Five power devices in a mains supply need a common cooler that stands on the circuit board.

Datum: x from the case's left side, y from its fan end, z from the board's top.

- Devices: flat backs on the plane x = 15, M3 screws at z = 16.6 and y = 57, 75, 88, 103.5, 116. Their bodies reach up to z = 20.6. Screws enter 4.3 mm behind the plane.
- Heat: 18 W in all.
- Air: 3.1 l/s along y, through the whole case; at most 50 K rise above it.
- Room: insulating film at x = 1.85 on the left and z = 33.2 above; a choke from x = 23.5 on the right.
- Board: holes for three 1.6 mm solder pins at x = 13, y = 46.3, 81.5 and 118.5. Tracks run underneath.
- It may be live.
- One a unit, 200,000 units a year.

Air runs along y, so the fins should too, and a constant section along y can be extruded. I use aluminium 6063-T6, sawn to 77.2 mm and drilled.

A 4 mm spine carries the devices and gives each M3 screw 4 mm of thread. Eight fins, 1 mm thick and 7.5 deep, point left. Their 2.2 mm gaps are about a third of their depth, which the extrusion die can stand. The middle gap is wider, 3.6 mm, so the screw holes come out between fins.

Above the devices, three fins also reach 6 mm to the right, over the packages, and leave the screws open to a driver.

The section's outline is about 206 mm, so the surface is 206 x 77.2 = 159 cm². For 50 K it must shed 18 / (0.0159 x 50) = 23 W/m²K. That is plausible in this flow, but to be tested.

The underside stands 4.2 mm above the board's tracks. Three 1.55 mm holes in the spine grip the knurled solder pins.

CAD program (FreeCAD, mm):

```python
"""Heat sink."""

import FreeCAD as App
import Part
from FreeCAD import Vector

SCREW_D = 3
SINK_FACE, SINK_Y, SPINE, FIN, FIN_PITCH, FIN_DEPTH, EAVES = 15, (44, 121.2), 4, 1, 3.2, 7.5, 6
DEVICE_HOLE = 16.6  # over the board, in the wider gap between the middle fins
FIN_ZS = sorted(DEVICE_HOLE + way * (2.3 + k * FIN_PITCH) for way in (-1, 1) for k in range(4))
SINK_LIFT = FIN_ZS[0] - FIN / 2
DEVICE_YS = 57, 75, 88, 103.5, 116
SINK_PINS = [(SINK_FACE - SPINE / 2, y) for y in (46.3, 81.5, 118.5)]
SINK_PIN_HOLE = 1.55
SINK_PIN_IN = 5


def bar(xs, zs):
    """A bar between limits in x and z, as long as the sink."""
    return Part.makeBox(
        xs[1] - xs[0], SINK_Y[1] - SINK_Y[0], zs[1] - zs[0], Vector(xs[0], SINK_Y[0], zs[0])
    )


back = SINK_FACE - SPINE
sink = bar((back, SINK_FACE), (SINK_LIFT, FIN_ZS[-1] + FIN / 2))
fins = [  # the fins above the devices stand out on both sides
    bar((back - FIN_DEPTH, SINK_FACE + EAVES * (z > DEVICE_HOLE + 5)), (z - FIN / 2, z + FIN / 2))
    for z in FIN_ZS
]
sink = sink.multiFuse(fins).removeSplitter()
sink = sink.makeFillet(0.4, [e for e in sink.Edges if e.BoundBox.YLength > 1])

device_holes = [
    Part.makeCylinder(SCREW_D / 2, SPINE, Vector(SINK_FACE, y, DEVICE_HOLE), Vector(-1, 0, 0))
    for y in DEVICE_YS
]
pin_holes = [
    Part.makeCylinder(SINK_PIN_HOLE / 2, SINK_PIN_IN + 1, Vector(x, y, SINK_LIFT))
    for x, y in SINK_PINS
]

result = sink.cut(device_holes + pin_holes)
Part.show(result)
```
